A satellite receiver with a built-in compass must sit well above a drone's power board, whose currents disturb it. The same part carries two radios. Datum: centre of the board's top face, z up.

- Receiver: 62 mm across, 14.3 high, 48 g, on the centre line, taped to its seat. The canopy leaves 68 mm of height at its edge.
- Modem 24 × 50 × 12 mm, centred at (−50, −8). Control receiver 22 × 40 × 12 mm at (50, −8). Both are taped down, clear of soldered lead ends on the board.
- Fixing: 2.9 mm thread-forming screws from below, through the 2 mm board, 38 mm from the centre at 35, 145, 225 and 315°. They enter by 7.5 mm.
- The board has a 36 × 60 mm window in its middle. Leads 32 mm wide in all, the two radios' among them, pass from it toward +y. The status lamp's lead comes to it from −y, and the receiver's own lead drops into it.
- Outdoor heat under a closed canopy; 1,000 a year.

One moulding can hold all three units, and ASA stands sun and warmth. I make it a hollow cone with 2 mm walls. Its roof seats the receiver 46 mm above the board, inside a 2 mm high rim. The receiver's top is then at 60.3 mm, below the canopy with about 8 mm to spare.

Two arches, 48 mm wide at the foot, open the cone front and back for the leads. A 40 mm hole in the roof passes the receiver's lead. The walls lean 3.5°, because the two mould halves shut on each other through the arches, and steel that slides on steel needs that slope.

The remaining side walls carry a 2 mm shelf each, with its top at 7.5 mm, so the radios clear the solder. Small feet support the outer edges. Four 6.5 mm legs with 2.3 mm pilot holes take the screws.

The model, in build123d:

```python
"""Compass bridge. A cone with two arches: it holds the satellite receiver with its compass, and both radios, away from the power board."""

from math import cos, dist, radians, sin, tan
from build123d import *

def polar(r, angle):
    return r * cos(radians(angle)), r * sin(radians(angle))


SIDES = (1, -1)
DRAFT = 1
SHUT_OFF = 3.5
PILOT = 2.3  # for a 2.9 thread-forming screw
MODEM, MODEM_AT = (24, 50, 12), (-50, -8)
RECEIVER, RECEIVER_AT = (22, 40, 12), (50, -8)
GPS_D = 62
BRIDGE_H, BRIDGE_T, BRIDGE_LEG, BRIDGE_ARCH, BRIDGE_HOLE = 46, 2, 6.5, 48, 40
BRIDGE_LEGS = [polar(38, a) for a in (35, 145, 225, 315)]
RADIO_Z = 7.5  # the radios lie on shelves, clear of the solder joints


def outline(points, plane=Plane.XY, radius=0):
    with BuildSketch(plane) as sketch:
        Polygon(*points, align=None)
        if radius:
            fillet(sketch.vertices(), radius)
    return sketch.sketch


def discs(places, d, plane=Plane.XY):
    with BuildSketch(plane) as sketch:
        with Locations(*places):
            Circle(d / 2)
    return sketch.sketch


def panel(x0, x1, y0, y1, plane=Plane.XY, radius=0):
    return outline([(x0, y0), (x1, y0), (x1, y1), (x0, y1)], plane, radius)


def level(z):
    return Plane.XY.offset(z)


def drill(places, d, plane=Plane.XY, reach=100):
    """Holes square to the plane, as far as reach to both sides."""
    extrude(discs(places, d, plane), reach, both=True, mode=Mode.SUBTRACT)


def lean(height, draft=DRAFT):
    """How far a drafted wall leans over that height."""
    return height * tan(radians(draft))


BRIDGE_R, BRIDGE_FOOT, BRIDGE_ROOF = GPS_D / 2 + 0.3 + BRIDGE_T, RADIO_Z - BRIDGE_T, BRIDGE_H - BRIDGE_T


def bridge_cone(z, inset=0):
    """Radius and z on the bridge's wall."""
    return BRIDGE_R - inset + lean(BRIDGE_H - z, SHUT_OFF), z


rim, arch, under = BRIDGE_H + BRIDGE_T, BRIDGE_ARCH / 2, level(BRIDGE_FOOT)
crown, root, seat = arch - lean(BRIDGE_ROOF - BRIDGE_FOOT, SHUT_OFF), bridge_cone(RADIO_Z), (BRIDGE_R - BRIDGE_T, BRIDGE_H)
brim = root[0] + BRIDGE_T
with BuildPart() as part:
    with BuildSketch(Plane.XZ) as section:
        Polygon((0, BRIDGE_FOOT), (brim, BRIDGE_FOOT), (brim - lean(BRIDGE_T), RADIO_Z), root, bridge_cone(rim), (seat[0], rim), seat, (0, BRIDGE_H), align=None)
        fillet([v for v in section.vertices() if min(dist((v.X, v.Y), corner) for corner in (root, seat)) < 0.01], BRIDGE_T / 2)
    revolve(axis=Axis.Z)
    extrude(outline([(-arch, BRIDGE_FOOT), (arch, BRIDGE_FOOT), (crown, BRIDGE_ROOF), (-crown, BRIDGE_ROOF)], Plane.XZ), GPS_D, both=True, mode=Mode.SUBTRACT)
    for s, (x, y), (w, l, _) in ((1, RECEIVER_AT, RECEIVER), (-1, MODEM_AT, MODEM)):
        edge, front = x + s * w / 2, min(y - l / 2, BRIDGE_LEGS[-1][1] - BRIDGE_LEG)
        extrude(panel(*sorted((s * (arch + 1), edge)), front, BRIDGE_LEGS[0][1] + BRIDGE_T, under, 3), BRIDGE_T)
        extrude(discs([(edge - s * 4, e * 15) for e in SIDES], 3, under), -BRIDGE_FOOT, taper=DRAFT)
    extrude(discs(BRIDGE_LEGS, BRIDGE_LEG, under), BRIDGE_T)
    extrude(discs(BRIDGE_LEGS, BRIDGE_LEG, under), -BRIDGE_FOOT, taper=DRAFT)
    with BuildSketch(Plane.XZ) as room:
        Polygon((0, BRIDGE_FOOT), bridge_cone(BRIDGE_FOOT, BRIDGE_T), bridge_cone(BRIDGE_ROOF, BRIDGE_T), (0, BRIDGE_ROOF), align=None)
        fillet(room.vertices().group_by(Axis.Y)[-1].sort_by(Axis.X)[-1], BRIDGE_T / 2)
    revolve(axis=Axis.Z, mode=Mode.SUBTRACT)
    drill([(0, 0)], BRIDGE_HOLE)
    drill(BRIDGE_LEGS, PILOT)

result = part.part
```
